Four copper blades pass from a 600 V plug-in unit through its steel back into a busway. One insulator must carry them, and one end of the breaker.

Positions: x from the line end, y from the centreline, z from the back's outer face.
- Back: 1.52 mm steel under a 1 mm fibre sheet; window x 8 to 76, y −30 to 54. M5 fixings at (49, ±92) and (135, ±10). Three more holes pass through steel and sheet, and must stay open through the insulator: 5.5 mm at (90.5, 67.5) and (90.5, 49.5), 9 mm at (112.5, 58.5).
- Blades: 17 × 4.76 mm, at x 24.5 and 59.5 alternately, y 42, 23, 4 and −15. Each is 10.2 mm thick over a rivet at z = −3.
- The duct's live pockets start at z = −12.
- Blade pads: undersides at z = 38.5, M4 threads at (25, ±75), (62, −1) and (24.5, −20); neutral at z = 18.2, (82, −39).
- Breaker: back at z = 60, two M5 screws at x = 101, y = ±19. It pushes along x with 202 N, half of it here.
- 1,500 a year.

Everything live at this end stands on one moulding, so the blades, pads and breaker keep their positions to each other. It is compression moulded in glass polyester, which insulates and does not soften beside warm copper.

The base is a 216 × 142 mm plate, 6 mm thick. Around each blade a collar runs through the steel window and 7 mm beyond it, ending 5 mm short of the duct's pockets. Its slot, 18.1 × 12.5 mm at the narrow end, lets the blade through with its rivet heads.

Five 16 mm posts carry the pads. They are bored 11 mm from behind, so the M4 screws enter from the back and their live heads stay up inside, behind the fibre sheet. The bores also keep the walls near 2.5 mm.

The breaker's seat is a block 51 mm wide and 13.5 mm thick. At its root, with the corners rounded, the push gives 101 × 51.5/1,446 = 3.6 MPa in bending. Its two M5 threads are tapped after moulding. All moulded walls have draft and there are no undercuts.

The part in build123d (millimetres):

```python
"""Stab insulator."""

from build123d import *

SHEET = 1.52
COPPER = 4.76
DRAFT = 0.5
CUT = Mode.SUBTRACT
BREAKER_X = 86
BREAKER_Z = 60
PITCH = 38.1
BETWEEN = (PITCH / 2, -PITCH / 2)
MOUNT_XS = (15, 238.5)
STAB_W = 17
STAB_PITCH = 19
STAB_XS = (24.5, 59.5)
STABS = [(STAB_XS[i % 2], 42 - STAB_PITCH * i) for i in range(4)]
LINER, PANEL_X, PANEL_W, PANEL_Z, COLLAR = 1, (5, 147), 216, 8.5, 7
PANEL_SCREWS, PANEL_STUDS = [(49, 92), (49, -92)], [(135, 10), (135, -10)]  # flush studs where the back lies on the duct
PANEL_HOLES = [(90.5, 67.5, 5.5), (90.5, 49.5, 5.5), (112.5, 58.5, 9)]
STRAP_Z = 48
STAB_Z = STRAP_Z - 2 * COPPER
STAYS, STAY_ROOF, NEUTRAL_ROOF = [(25, 75), (62, -1), (25, -75), (STAB_XS[0], -20)], 11.5, 5.5  # apart from the current joints
NEUTRAL_Y = -39
NEUTRAL_Z = 23
NEUTRAL_BOLT = 82
POSTS = [(at, STAB_Z, STAY_ROOF) for at in STAYS] + [((NEUTRAL_BOLT, NEUTRAL_Y), NEUTRAL_Z - COPPER, NEUTRAL_ROOF)]


def block(xs, ys, z0, z1, mode=Mode.ADD, taper=0, r=0):
    """A rectangle at z0, drawn to z1."""
    with BuildSketch(Plane.XY.offset(z0)) as plan:
        with Locations((sum(xs) / 2, sum(ys) / 2)):
            Rectangle(abs(xs[1] - xs[0]), abs(ys[1] - ys[0]))
        if r:
            fillet(plan.vertices(), r)
    extrude(plan.sketch, z1 - z0, taper=taper, mode=mode)


def span(middle, size):
    return middle - size / 2, middle + size / 2


def rounds(points, d, z0, z1, mode=Mode.ADD, taper=0, plane=Plane.XY):
    """Circles at z0 above a plane, drawn to z1."""
    with BuildSketch(plane.offset(z0)) as plan:
        with Locations(*points):
            Circle(d / 2)
    extrude(plan.sketch, z1 - z0, taper=taper, mode=mode)


def grid(xs, ys):
    return [(x, y) for x in xs for y in ys]


tapped = True

back, post_x = SHEET + LINER, BREAKER_X + MOUNT_XS[0]
with BuildPart() as panel:
    block(PANEL_X, span(0, PANEL_W), back, PANEL_Z, taper=2, r=3)
    for at, top, roof in POSTS:
        rounds([at], 16, PANEL_Z, top, taper=1)
        rounds([at], 11, back, top - roof, CUT, 1)
        rounds([at], 4.7, top - roof, top, CUT, DRAFT)
    block(span(post_x, 13.5), span(0, 51), PANEL_Z, BREAKER_Z, taper=DRAFT, r=5)
    if tapped:
        rounds(grid([post_x], BETWEEN), 5, BREAKER_Z, BREAKER_Z - 17, CUT)
        rounds(grid([post_x], BETWEEN), 4.2, BREAKER_Z, BREAKER_Z - 20, CUT)
    for x, y in STABS:
        block(span(x, STAB_W + 7), span(y - 1, 19), back, -COLLAR, taper=1, r=3)
        block(span(x, STAB_W + 1.6), span(y - 1, 13), PANEL_Z, -COLLAR, CUT, 1)
    for x, y, d in PANEL_HOLES + [(x, y, 5.6) for x, y in PANEL_SCREWS + PANEL_STUDS]:
        rounds([(x, y)], d, PANEL_Z, back, CUT, DRAFT)

result = panel.part
```
